This plate hangs a truck's steered drive wheel from its deck and sets the steering gears' mesh. Datum: the steering axis, x across the truck.

Below is a slewing bearing. Its outer ring is 240 mm, with twelve M8 threads on a 217 circle, the first 15° from x. The inner ring, 177.5 outside, turns flush with it and carries a gear of 300 pitch diameter.

Above:
- traction motor on the axis: spigot 110 × 8, four 9 mm holes on 165 at 45°
- steering motor at x = 180: spigot 60, flange 88 square, 6.6 mm holes 70 square, pinion of 60 pitch diameter
- encoder at x = -180: spigot 30, 5.5 mm holes 52 square, same pinion
- M12 × 1 proximity switch at (95, 95)

The deck has a 320 opening, widened by an 84 hole at each pinion, and M12 threads at (±200, ±105). The wheel pushes up with 12 kN. Grit and oil; 200 a year.

The plate has to be stiff across the deck's opening and hold three shafts at true centres. Both pinions mesh at 150 + 30 = 180 mm, so the bearing's seat and the three spigot bores are milled in one set-up. The outline is plasma cut first, 470 × 260 from 20 mm S355, and the finish is blackened.

The bearing's outer ring sits in a 240.04 recess, 2 deep, which centres it. A relief of 196, 4 deep, keeps the plate 2 mm off the turning inner ring. It leaves 16 mm for the motor's M8 threads, twice their diameter.

Half the wheel's load, 6 kN, acts about 131 mm inside each row of deck bolts: 0.79 kN m. Beside the motor's bore, 150 mm of plate taken as 16 thick has about 120 MPa, with no help counted from the bearing ring.

The length follows from the steering motor, whose flange ends at 224; the plate ends at 235. Deck bolts pass 13.5 mm holes.

The plate has no holes for clips. No part needs them, and at (±150, ±112), 187 mm from the axis, they would lie over solid deck, which has no thread for a screw and no room for a nut.

CAD program (build123d, mm):

```python
"""Drive plate."""

import math
from build123d import *

MODULE = 3
RING_TEETH = 100
PINION_TEETH = 20
PINION_X = MODULE * (RING_TEETH + PINION_TEETH) / 2
SLEW_D = 240
SLEW_OUTER_PCD = 217
SLEW_SEAT = 2
PLATE_L, PLATE_W, PLATE_T, PLATE_R, PLATE_RELIEF = 470, 260, 20, 12, (196, 4)
PLATE_BOLTS = [(x, y) for x in (-200, 200) for y in (-105, 105)]
MOTOR_SPIGOT = 110
MOTOR_PCD = 165
SERVO_SPIGOT = 60
SERVO_BOLT = 35
ENCODER_SPIGOT = 30
ENCODER_BOLT = 26
HOME_AT = (95, 95)
CLEAR = {3: 3.4, 4: 4.5, 5: 5.5, 6: 6.6, 8: 9, 10: 11, 12: 13.5, 16: 17.5}
CUT = Mode.SUBTRACT


def corners(points, closed=True):
    """Lines through the points; a third number rounds that corner."""
    spots, edges, ends = [Vector(*p[:2]) for p in points], [], []
    for k, spot in enumerate(spots):
        if len(points[k]) < 3 or not points[k][2]:
            ends.append((spot, spot, None))
            continue
        come, go = (spot - spots[k - 1]).normalized(), (spots[(k + 1) % len(spots)] - spot).normalized()
        reach = points[k][2] * math.tan(math.radians(come.get_angle(go)) / 2)
        ends.append((spot - come * reach, spot + go * reach, come))
    for k, (start, end, way) in enumerate(ends):
        if way is not None:
            edges.append(Edge.make_tangent_arc(start, way, end))
        if (closed or k + 1 < len(ends)) and (ends[(k + 1) % len(ends)][0] - end).length > 1e-6:
            edges.append(Edge.make_line(end, ends[(k + 1) % len(ends)][0]))
    return edges


def outline(points):
    return Face(Wire(corners(points)))


def oblong(u0, u1, v0, v1, r=0):
    return outline([(u0, v0, r), (u1, v0, r), (u1, v1, r), (u0, v1, r)])


def across(axis, at):
    """The sketch plane across an axis: y and z across x, x and z across y, x and y across z."""
    return {"x": Plane.YZ.offset(at), "y": Plane.XZ.offset(-at), "z": Plane.XY.offset(at)}[axis]


def pad(sketch, axis, start, end, mode=Mode.ADD):
    extrude(across(axis, start) * sketch, amount=abs(end - start), dir=Vector(*(math.copysign(a == axis, end - start) for a in "xyz")), mode=mode)


def block(x0, x1, y0, y1, z0, z1, r=0, mode=Mode.ADD):
    pad(oblong(x0, x1, y0, y1, r), "z", z0, z1, mode)


def rounds(d, axis, points, start, end, mode=Mode.ADD):
    with Locations(across(axis, (start + end) / 2)):
        with Locations(*points):
            Cylinder(d / 2, abs(end - start), mode=mode)


def holes(d, axis, points, start, end):
    rounds(d, axis, points, start, end, CUT)


def circle_of(d, count, start=0):
    return [(d / 2 * math.cos(math.radians(start + 360 * k / count)), d / 2 * math.sin(math.radians(start + 360 * k / count))) for k in range(count)]


def square_of(x, y=None, at=(0, 0)):
    return [(at[0] + i * x, at[1] + j * (y or x)) for i in (-1, 1) for j in (-1, 1)]


O = [(0, 0)]

with BuildPart() as plate:
    block(-PLATE_L / 2, PLATE_L / 2, -PLATE_W / 2, PLATE_W / 2, 0, PLATE_T, PLATE_R)
    holes(SLEW_D + 0.04, "z", O, 0, SLEW_SEAT)
    holes(PLATE_RELIEF[0], "z", O, 0, PLATE_RELIEF[1])
    for d, x in ((MOTOR_SPIGOT, 0), (SERVO_SPIGOT, PINION_X), (ENCODER_SPIGOT, -PINION_X)):
        holes(d, "z", [(x, 0)], 0, PLATE_T)
    for d, points in ((CLEAR[12], PLATE_BOLTS), (CLEAR[8], circle_of(SLEW_OUTER_PCD, 12, 15)), (8, circle_of(MOTOR_PCD, 4, 45)), (12, [HOME_AT]),
                      (6, square_of(SERVO_BOLT, at=(PINION_X, 0))), (5, square_of(ENCODER_BOLT, at=(-PINION_X, 0)))):
        holes(d, "z", points, 0, PLATE_T)

result = plate.part
```
